An air actuator closes and opens the middle joint of a finger in a rehabilitation glove. It lies on the finger's back and moves the joint by growing longer or shorter.

Datum: the middle of the rear ring, on the actuator's axis.

- The front ring is 28 mm further along the axis, which bends down by 24° in the worn position. Both rings have 10.4 mm holes.
- Beyond each ring lies a cementing socket of 8.6 mm bore. It ends 5.1 mm from the ring's middle.
- The joint turns from 0 to 80° about a line 12 mm below the axis. The cloth is 13 mm below it.
- Pressure +120 kPa, vacuum −80 kPa.
- From the worn position it should close with at least 0.18 N m.
- A spastic finger may stretch it with 17 N.
- It must not bow far sideways under pressure.
- Four per glove, 80,000 a year.

For 0.18 N m on a 12 mm lever I need 15 N, or 125 mm² at 120 kPa. Crests of 16 mm and troughs of 11.5 mm give a mean diameter of 13.3 mm in mid-wall: 139 mm² and 16.7 N. The crests still clear the cloth by 5 mm.

From the worn bend, full closing stretches the axis by 0.98 × 12 = 11.7 mm and straightening shortens it by 5 mm. Nine folds share this. They stand 2.9 mm apart with 1.3 mm between crests, and straightening takes up about 0.6 mm of each gap. The folds are shallow, because deeper ones would be softer and bow sooner. Even so there is no margin: 26 mm of folds with about 0.5 N/mm, held at both ends, bow from 2π × 0.5 / 26 = 0.12 N/mm², which is the working pressure. Their crests and roots are rounded to 0.8 and 0.5 mm.

I blow it in plasticised PVC with a 0.45 mm wall, already curved by 24° so that it rests unstressed. The necks are 8.5 mm outside, bored to 7.6, and reach 4.8 mm past the rings' middles, just short of the sockets' ends. Life at the thin crests has to be tested. So has the bow, at 120 kPa with the joint held in the worn position, before the series mould is cut. If it bows far, the wall must grow to 0.5 mm, which makes the folds 1.4 times as stiff. They then take more of the push as the joint closes, and may stop it short of 80°, so its full reach under pressure must be tried with that wall too.

CAD program (build123d, mm):

```python
"""Middle bellows. The origin is the middle of its curved axis, 14 mm along it from the rear ring; x points forward there, and z away from the finger."""

import math
from build123d import *

CREST_D, END_CREST_D, NECK_D = 16, 15, 8.5
CREST_R, ROOT_R, ROOT_SINK = 0.8, 0.5, 0.08  # a fold's roundings; that of its root ends this far inside the trough
FOLD_MARGIN = 1  # from the middle of a ring to the first fold
BELLOWS_WALL = 0.45
NECK_LENGTH, TIP_NECK = 4.8, 3  # from the middle of a ring into a coupler, and into the tip cap
BELLOWS = {"knuckle": (28, 4, 8), "short": (22, 4, 7), "middle": (28, 24, 9), "tip": (26, 12, 8), "thumb": (20, 12, 6)}
TROUGH_D = {"knuckle": 11, "short": 10.5, "middle": 11.5, "tip": 11, "thumb": 10.5}
CAPPED = ("tip", "thumb")
AIRWAY_D = 4
UP = (Align.CENTER, Align.CENTER, Align.MIN)
ALONG_X = Rot(Y=90)


def point(frame, x=0, y=0, z=0):
    return (frame * Pos(x, y, z)).position


def bend_radius(kind):
    span, angle, _ = BELLOWS[kind]
    return span / math.radians(angle)


def fold(pitch, inset, roots):
    """One fold about x: a round crest and two straight flanks, which end in round roots at the rear and the front diameter."""
    ray = lambda angle: Vector(1, 0).rotate(Axis.Z, angle)
    crest, sides = Vector(0, (END_CREST_D if NECK_D in roots else CREST_D) / 2 - CREST_R), []
    for side, diameter in zip((-1, 1), roots):
        root = Vector(pitch / 2, diameter / 2 + ROOT_R - ROOT_SINK)
        gap = root - crest
        flank = math.degrees(math.atan2(gap.Y, gap.X) + math.acos((CREST_R + ROOT_R) / gap.length))
        corners = [crest + ray(flank) * (CREST_R - inset), *[root - ray(angle) * (ROOT_R + inset) for angle in (flank, 45, 70)]]
        sides.append([Vector(side * p.X, p.Y) for p in corners])
    rear, front = sides
    with BuildPart() as part:
        with BuildSketch():
            with BuildLine():
                ThreePointArc(rear[0], crest + ray(90) * (CREST_R - inset), front[0])
                for shoulder, *hollow in sides:
                    Line(shoulder, hollow[0])
                    ThreePointArc(*hollow)
                Polyline(front[-1], (front[-1].X, AIRWAY_D / 2), (rear[-1].X, AIRWAY_D / 2), rear[-1])
            make_face()
        revolve(axis=Axis.X)
    return part.part


def on_axis(kind, share):
    """A place on a bellows' axis, from its middle; share runs from 0 at the rear ring to 1 at the front ring."""
    radius = bend_radius(kind)
    return Pos(0, 0, -radius) * Rot(Y=BELLOWS[kind][1] * (share - 0.5)) * Pos(0, 0, radius)


def necks(kind):
    """Each neck's frame in the middle of its ring, with x outward, and its length."""
    return [(on_axis(kind, 0) * Rot(Z=180), NECK_LENGTH), (on_axis(kind, 1), TIP_NECK if kind in CAPPED else NECK_LENGTH)]


def bellows_skin(kind, inside=False, extra=0.0):
    """All that lies within a bellows' outside, or within its inside; the necks are longer by extra."""
    span, _, folds = BELLOWS[kind]
    pitch = (span - 2 * FOLD_MARGIN) / folds
    wall = BELLOWS_WALL * inside
    crests = [(FOLD_MARGIN + pitch * (k + 0.5)) / span for k in range(folds)]
    roots = [NECK_D, *[TROUGH_D[kind]] * (folds - 1), NECK_D]
    with BuildPart() as part:
        for diameter, start in ((NECK_D, 0), (TROUGH_D[kind], crests[0])):
            with BuildLine() as path:
                ThreePointArc(*[point(on_axis(kind, share)) for share in (start, 0.5, 1 - start)])
            with BuildSketch(Plane(on_axis(kind, start) * ALONG_X)):
                Circle(diameter / 2 - wall)
            sweep(path=path.wire())
        for frame, length in necks(kind):
            with Locations(frame * ALONG_X):
                Cylinder(NECK_D / 2 - wall, length + extra, align=UP)
        add([on_axis(kind, share) * fold(pitch, wall, roots[k : k + 2]) for k, share in enumerate(crests)])
    return part.part


kind = "middle"

with BuildPart() as part:
    add(bellows_skin(kind))
    add(bellows_skin(kind, inside=True, extra=1), mode=Mode.SUBTRACT)

result = part.part
```
